- Joins the two rods of an air cylinder, carries the user's tool and lands on the return stop.
- Datum: middle of the back face.
- Rods 9 mm each side, 5.8 mm across, with flats 4.94 mm apart that must not turn. They end 0.8 mm inside the back face and have M3 threads for 8 mm screws, heads 5.5 x 3 mm. Nothing may stand proud of the tool face.
- Stop: soft tip 5.3 mm across, midway between the rods and 2.5 mm off their plane. The plate may be fitted either edge up. A 7 mm hexagon stands 1.4 mm behind the tip's face.
- Tool threads M3: 34 mm apart on the face, 26 mm apart on each long edge.
- Push 157 N, return 100 N.
- Stay within the body's 42 x 17 mm outline.
- 20,000 a year.

M3 threads in a thin plate and thin metal under the screw heads call for steel. Free-cutting flat bar is milled to 41 x 16 x 5 mm and blackened.

One groove, 5 mm wide and 0.8 mm deep, runs along the back and keys both rods by their flats. The stop's tip would land half in it. Two spot faces, 8.5 mm across and 2.5 mm each side of the middle, are cut level with the groove's floor. The tip then lands whole with either edge up, and the hexagon stays clear.

Counterbores 3.2 mm deep sink the 3 mm heads and leave 5 - 3.2 - 0.8 = 1 mm beneath them, backed by the rod.

The return thrust bends the plate between the rods: 100 x 18 / 4 = 450 N mm on a section of 16 x 4.2 mm, about 10 MPa. Edge threads are 5 mm deep, with 1 mm of steel on each side.

CAD program (FreeCAD, mm):

```python
"""End plate. The back face lies on z = 0."""

import FreeCAD as App
import Part
from FreeCAD import Vector

PITCH = {2.5: 0.45, 3: 0.5, 4: 0.7, 5: 0.8}  # ISO metric coarse threads
LEAD = 0.3
SMALL_EDGE = 0.2
BORE_PITCH = 18
STOP_UP = 2.5
PLATE_L, PLATE_W, PLATE_T = 41, 16, 5
PLATE_GROOVE_W, PLATE_GROOVE_DEEP = 5, 0.8  # keys the rods by their flats
LANDING_D = 8.5  # spot faces level with the groove's floor: the stop tip lands whole, whichever edge is up, and the screw's head stays clear
PLATE_HOLE_D, PLATE_HEAD_D, PLATE_HEAD_DEEP = 3.4, 6, 3.2  # for M3 socket screws ISO 4762
TOOL_M, TOOL_FACE_PITCH, TOOL_EDGE_PITCH = 3, 34, 26  # M3 threads for the user's tooling
TOOL_EDGE_THREAD = 5


def tap_drill(m):
    return round(m - PITCH[m], 2)


def countersink(m, start, direction):
    """The lead-in of a tapped hole that runs from start along direction."""
    return Part.makeCone((m + LEAD) / 2, m / 2, LEAD / 2, start, direction)


UP, DOWN = Vector(0, 0, 1), Vector(0, 0, -1)

plate = Part.makeBox(PLATE_L, PLATE_W, PLATE_T, Vector(-PLATE_L / 2, -PLATE_W / 2, 0))
plate = plate.makeChamfer(SMALL_EDGE, [e for e in plate.Edges if e.BoundBox.ZLength < SMALL_EDGE])

# groove with chamfered edges
y = PLATE_GROOVE_W / 2
points = [(-y - SMALL_EDGE, 0), (-y, SMALL_EDGE), (-y, PLATE_GROOVE_DEEP),
          (y, PLATE_GROOVE_DEEP), (y, SMALL_EDGE), (y + SMALL_EDGE, 0)]
profile = Part.makePolygon([Vector(-PLATE_L, py, pz) for py, pz in points + points[:1]])
plate = plate.cut(Part.Face(profile).extrude(Vector(2 * PLATE_L, 0, 0)))

for side in (-1, 1):
    plate = plate.cut(Part.makeCylinder(LANDING_D / 2, 2 * PLATE_GROOVE_DEEP,
                                        Vector(0, side * STOP_UP, -PLATE_GROOVE_DEEP)))

for end in (-1, 1):
    x = end * BORE_PITCH / 2
    plate = plate.cut(Part.makeCylinder(PLATE_HOLE_D / 2, PLATE_T + 2, Vector(x, 0, -1)))
    plate = plate.cut(Part.makeCylinder(PLATE_HEAD_D / 2, PLATE_HEAD_DEEP, Vector(x, 0, PLATE_T), DOWN))
    plate = plate.cut(Part.makeCone(PLATE_HEAD_D / 2, PLATE_HEAD_D / 2 + LEAD, LEAD, Vector(x, 0, PLATE_T - LEAD)))

    x = end * TOOL_FACE_PITCH / 2
    plate = plate.cut(Part.makeCylinder(TOOL_M / 2, PLATE_T + 2, Vector(x, 0, -1)))
    plate = plate.cut(countersink(TOOL_M, Vector(x, 0, PLATE_T), DOWN))
    plate = plate.cut(countersink(TOOL_M, Vector(x, 0, PLATE_GROOVE_DEEP), UP))

    # drilled through and tapped from both long edges
    x = end * TOOL_EDGE_PITCH / 2
    plate = plate.cut(Part.makeCylinder(tap_drill(TOOL_M) / 2, PLATE_W + 2,
                                        Vector(x, -PLATE_W / 2 - 1, PLATE_T / 2), Vector(0, 1, 0)))
    for side in (-1, 1):
        start = Vector(x, side * PLATE_W / 2, PLATE_T / 2)
        inward = Vector(0, -side, 0)
        plate = plate.cut(Part.makeCylinder(TOOL_M / 2, TOOL_EDGE_THREAD, start, inward))
        plate = plate.cut(countersink(TOOL_M, start, inward))

result = plate.removeSplitter()
Part.show(result)
```
